A drone stands on two legs, each splayed 17° from upright with a skid across its foot. We need the leg itself. Its upper end goes 32 mm into a clamped socket of 20.1 mm bore, its lower end 30 mm into a 20 mm clamped socket on the skid. The seats in the two sockets are 285.1 mm apart. A hard landing can put 177 N upward on one skid, whose middle lies 263 mm along the leg from the upper socket's mouth. The force may act up to 172 mm to either side of the leg. The whole frame is short of mass, so every gram counts. It meets wet grass and dust. We need 600 a year.

With the force under the leg, bending at the upper socket is 177 × 263 × sin 17° = 13.6 N m. At the skid's end it rises to about 32 N m. A 20 mm tube with a 1 mm wall has 270 mm³, so the stresses are 50 and 119 MPa.

Roll-wrapped carbon tube with two thirds of its fibres lengthwise suits this bending load and weighs about 26 g. The same tube in aluminium would weigh about 46 g. The thin wall is the risk in the clamps, so the end-of-skid landing needs a test.

The sockets fix the outside diameter, and I cut the tube to 285 mm so that it reaches both seats. It has no holes, which would cut fibres where bending is highest. The only work is sawing stock tube square, and carbon in epoxy needs no coating against damp.

CAD program (FreeCAD, mm):

```python
"""Leg tube."""

import FreeCAD as App
import Part
from FreeCAD import Vector
from math import cos, radians

BELLY_Z = 302  # from the ground to the drone's underside, which carries the upper socket
SPLAY = 17
LEG_D = 20
LEG_WALL = 1
BRACKET_SEAT = 5
FOAM_D = 30
LEG_SPAN = (BELLY_Z - FOAM_D / 2) / cos(radians(SPLAY))  # along the leg, from the drone's underside to the middle of the skid
TEE_SEAT = 10
LEG_L = round(LEG_SPAN - BRACKET_SEAT - TEE_SEAT)
d = LEG_D
wall = LEG_WALL
length = LEG_L

outer = Part.makeCylinder(d / 2, length)
bore = Part.makeCylinder(d / 2 - wall, length)

result = outer.cut(bore)
Part.show(result)
```
